Needed 200 times a year, this hub joins the drive shaft of a tracked robot to its sprocket, which is a toothed ring of 108.4 mm bore between two 5 mm steel discs with bores of 70.3 mm (inboard) and 50.3 mm (outboard). From the belt's middle plane, outward positive, the discs' inner faces lie at -27.5 and +27.5 mm, a 25 mm shaft with an 8 mm key ends at +22 mm with an M8 thread, a 30 mm sleeve on the shaft ends at -13 mm, a fixed bearing housing of 62 mm diameter reaches to -15 mm, and nothing may stand out past +32.5 mm. It passes 100 N m both ways and 2.8 kN of belt pull, in mud, and the outer disc must come off with the hub in place. Each disc has four evenly spaced screw holes, at the same angles in both: 9 mm on a 90 mm circle inboard, and 6.6 mm on a 70 mm circle outboard.

The fixed housing reaches deep into the sprocket, so the hub is a spool with a cup on its inner side. The cup is 65 mm across, 1.5 mm clear of the housing all round, with its floor on the sleeve at -13 mm.

It is turned from C45, which stands the key's pressure: 100 N m is 8 kN at the shaft's surface, or 111 MPa on 3 × 24 mm. The keyway is broached.

- Two 108 mm flanges, 12 mm thick, back the discs. Pilots of 70 and 50 mm centre them.
- Four M8 threads hold the inner disc and four M6 the outer one, so the outer disc comes off alone.
- A 32 mm recess takes a 5 mm washer and the shaft's end screw, which stay inside +32.5 mm.
- Between the flanges the metal is turned away to 75 mm round the cup and 44 mm round the shaft, to save weight.

Black zinc flake protects it.

CAD program (FreeCAD, mm):

```python
"""Sprocket hub."""

import math
import FreeCAD as App
import Part
from FreeCAD import Vector


def polar(origin, length, angle):
    """The point of a side view that lies so far from origin, at that angle above +x."""
    return origin[0] + length * math.cos(math.radians(angle)), origin[1] + length * math.sin(math.radians(angle))


EDGE = 0.5  # lead-in chamfer of turned pieces
PLATE = 5  # thickness of the sprocket's discs
TRACK_Y = 355
SPROCKET_GAP = 55
SPOOL_D, SPOOL_FLANGE, SPOOL_BARREL, SPOOL_PILOT, SPOOL_SCREW_R, SPOOL_RECESS = 108, 12, 44, 50, 35, (32, 10)
CUP_D, CUP_WALL, CUP_WEB, CUP_GAP, CUP_PILOT, CUP_SCREW_R = 65, 5, 8, 2, 70, 45
SPOOL_HALF = SPROCKET_GAP / 2 + PLATE
SPOOL_SCREWS, CUP_SCREWS = ([polar((0, 0), r, 90 * k) for k in range(4)] for r in (SPOOL_SCREW_R, CUP_SCREW_R))
INNER_DISC_THREAD, CAP_THREAD = 8, 6
DRIVE_BEARING = (25, 52, 15, 33.6)  # 6205-2RS C3
HOUSING_OUT = TRACK_Y - 15
CUP_FLOOR_Y = HOUSING_OUT + CUP_GAP
HUB_KEY = (8, 7, 32, 4, 3.3)


def half_section(outside, inside, edge=EDGE):
    """Face of a turned piece from steps (diameter, z from, z to), with its outer corners chamfered."""
    corners = [Vector(d / 2, 0, z) for d, *span in outside for z in span] + [Vector(d / 2, 0, z) for d, *span in inside for z in span][::-1]
    points = []
    for a, b, c in zip(corners[-1:] + corners, corners, corners[1:] + corners[:1]):
        room = min((a - b).Length, (c - b).Length)
        if b.x > 0 and room > 2 * edge and (b - a).cross(c - b).y < 0:
            points += [b + (a - b).normalize() * edge, b + (c - b).normalize() * edge]
        else:
            points.append(b)
    return Part.Face(Part.makePolygon(points + points[:1]))


def band(inner, outer, z0, z1):
    """Face of a ring's section, for grooves and recesses."""
    return half_section([(outer, z0, z1)], [(inner, z0, z1)], edge=outer)


def turned(section):
    return section.revolve(Vector(0, 0, 0), Vector(0, 0, 1), 360)


CUP_FLOOR, SPOOL_WAIST = CUP_FLOOR_Y - TRACK_Y, SPROCKET_GAP / 2 - SPOOL_FLANGE
SPOOL_GROOVES = [(CUP_D + 2 * CUP_WALL, -SPOOL_WAIST, CUP_FLOOR + CUP_WEB), (SPOOL_BARREL, CUP_FLOOR + CUP_WEB, SPOOL_WAIST)]


def make_sprocket_hub():
    """A spool about the track's middle plane, cupped on its inner side; the shaft's end washer lies in its recess."""
    face, floor = SPROCKET_GAP / 2, SPOOL_HALF - SPOOL_RECESS[1]
    hub = turned(half_section([(CUP_PILOT, -SPOOL_HALF, -face), (SPOOL_D, -face, face), (SPOOL_PILOT, face, SPOOL_HALF - 0.5)],
                              [(CUP_D, -SPOOL_HALF, CUP_FLOOR), (DRIVE_BEARING[0], CUP_FLOOR, floor), (SPOOL_RECESS[0], floor, SPOOL_HALF - 0.5)]))
    for d, *span in SPOOL_GROOVES:
        hub = hub.cut(turned(band(d, SPOOL_D + 1, *span)))
    keyway = Part.makeBox(DRIVE_BEARING[0] / 2 + HUB_KEY[4], HUB_KEY[0], 2 * SPOOL_HALF, Vector(0, -HUB_KEY[0] / 2, -SPOOL_HALF))
    hub = hub.cut(keyway)
    for x, y in CUP_SCREWS:
        hub = hub.cut(Part.makeCylinder(INNER_DISC_THREAD / 2, face, Vector(x, y, -face)))
    for x, y in SPOOL_SCREWS:
        hub = hub.cut(Part.makeCylinder(CAP_THREAD / 2, face, Vector(x, y, 0)))
    return hub.removeSplitter()


result = make_sprocket_hub()
Part.show(result)
```
